This rod joins an air gripper's piston to its two jaws. Datum: the rod's seat on the piston's clamp plate, z up. 20,000 a year.
- Below: the plate is 1.2 thick with a 6.2 bore. Under it the piston has a 6 mm socket, its floor at z = -4.2, where a 1.1 mm O-ring lies. An M3 screw comes up to z = 2.5.
- Guide: an 8 mm bronze bush and a lip seal slide on the rod. At the bottom of the 5.8 mm stroke, guide and circlip reach z = 18.8.
- Above: a 4 m6 x 12 dowel along y at z = 29.8, from y = -5.6 to 6.4 with 0.6 lead-ins, carries two rollers and the jaws' arms within y = ±3.35.
- At assembly the circlip's lugs pass the rod's upper end about 6 mm from the axis, on the x side.
- Force: 220 N up, 185 N down.

I turn the rod from 6061-T6, which keeps the moving mass low, and hard anodise it so that the stem can run in bronze. The stem is cut at 7.93 mm; the coating brings it to 7.955, free in the bush. It is then polished for the seal.

The head starts at z = 19.5, 0.7 mm above the circlip at the bottom of the stroke. It is 13.6 mm across, with a 7 mm slot for the rollers. The cross hole is reamed to 3.98 mm through both cheeks in one pass, so the dowel is a press fit. Its shorter grip is 1.5 mm, where 110 N gives 18 MPa. The hole and the M3 thread are plugged during anodising: the coating would close the hole by 0.025 mm and make the dowel up to 0.057 mm tight instead of 0.032. Two flats 11 mm apart let the circlip's lugs go by.

At the foot a 5.96 mm spigot centres the piston and ends 0.9 mm above the socket's floor, which squeezes the O-ring. The M3 thread is 6.5 mm deep.

CAD program (build123d, mm):

```python
"""Piston rod."""

from math import isclose, radians, tan
from build123d import *

M3 = (3, 0.5, 2.5)
EDGE = 0.3  # broken edges, countersinks and lead-ins
FINE_EDGE = 0.2
DRILL_POINT = 118
TAP_LEAD, RUN_OUT = 2.5, 4  # pitches by which tap and drill go past a blind hole's full thread
ROD_D, ROD_PLAY, ROD_LEAD = 8, 0.07, 0.8  # 0.045 of play is left after hard anodising
HEAD_D, HEAD_SLOT_W, HEAD_EDGE, ROD_OVER_PIN = 13.6, 7, 0.5, 4.7
HEAD_AF = 11  # two flats, past which the upper circlip's lugs go down
HEAD_H, HEAD_SLOT_DEPTH, ROD_PIN_Z = 15, 12.5, 29.8
ROD_L = ROD_PIN_Z + ROD_OVER_PIN
CROSS_PIN_D = 4
CROSS_SINK_D = 4.8
CROSS_HOLE_D = CROSS_PIN_D - 0.02  # reamed H7 through both cheeks in one pass: 0.012 to 0.032 tight on the m6 pin
SPIGOT_D, SPIGOT_L, SPIGOT_PLAY, ROD_THREAD_DEPTH = 6, 3.3, 0.04, 6.5
HANGING = (Align.CENTER, Align.CENTER, Align.MAX)


def half_section(points):
    """The half section of a round piece, from (radius, z) corners."""
    with BuildSketch(Plane.XZ) as section:
        Polygon(*points, align=None)
    return section.sketch


def point_length(d):
    return d / 2 / tan(radians(DRILL_POINT / 2))


def tap_depth(thread, depth):
    return depth + TAP_LEAD * thread[1]


def drill_depth(thread, depth):
    return depth + RUN_OUT * thread[1]


def drilling(d, depth):
    """What a drill takes out below z = 0."""
    with BuildPart() as hole:
        revolve(half_section([(0, 0), (0, -depth - point_length(d)), (d / 2, -depth), (d / 2, 0)]), Axis.Z)
    return hole.part


def tapping(thread, depth, drilled=None):
    """What drill, countersink and tap take out below z = 0."""
    r, tapped = thread[0] / 2, tap_depth(thread, depth)
    with BuildPart() as hole:
        revolve(half_section([(0, 0), (0, -tapped), (r, -tapped), (r, -EDGE), (r + EDGE, 0)]), Axis.Z)
        add(drilling(thread[2], drilled or drill_depth(thread, depth)))
    return hole.part


def slot_entries(part, length, width):
    """The four upright edges at the ends of a slot along x."""
    return part.edges().filter_by(Axis.Z).filter_by(
        lambda edge: isclose(abs(edge.center().X), length / 2) and isclose(abs(edge.center().Y), width / 2))


def rod_outline():
    """Spigot, stem and head, from the piston's end up."""
    spigot, stem, head, neck = (SPIGOT_D - SPIGOT_PLAY) / 2, (ROD_D - ROD_PLAY) / 2, HEAD_D / 2, ROD_L - HEAD_H
    return [(spigot - EDGE, -SPIGOT_L), (spigot, EDGE - SPIGOT_L), (spigot, 0), (stem - FINE_EDGE, 0), (stem, ROD_LEAD),
            (stem, neck), (head - EDGE, neck), (head, neck + EDGE), (head, ROD_L - HEAD_EDGE), (head - HEAD_EDGE, ROD_L)]


with BuildPart() as rod:
    revolve(half_section([(0, -SPIGOT_L), *rod_outline(), (0, ROD_L)]), Axis.Z)
    with Locations((0, 0, ROD_L)):
        Box(HEAD_AF, 2 * HEAD_D, ROD_L + SPIGOT_L, align=HANGING, mode=Mode.INTERSECT)
        Box(HEAD_D, HEAD_SLOT_W, HEAD_SLOT_DEPTH, align=HANGING, mode=Mode.SUBTRACT)
    chamfer(slot_entries(rod, HEAD_AF, HEAD_SLOT_W), EDGE)
    with Locations(*[Location((0, side * HEAD_D / 2, ROD_PIN_Z), (-side * 90, 0, 0)) for side in (-1, 1)]):
        CounterSinkHole(CROSS_HOLE_D / 2, CROSS_SINK_D / 2, HEAD_D / 2, 90)
    with Locations(Location((0, 0, -SPIGOT_L), (180, 0, 0))):
        add(tapping(M3, ROD_THREAD_DEPTH), mode=Mode.SUBTRACT)

result = rod.part
```
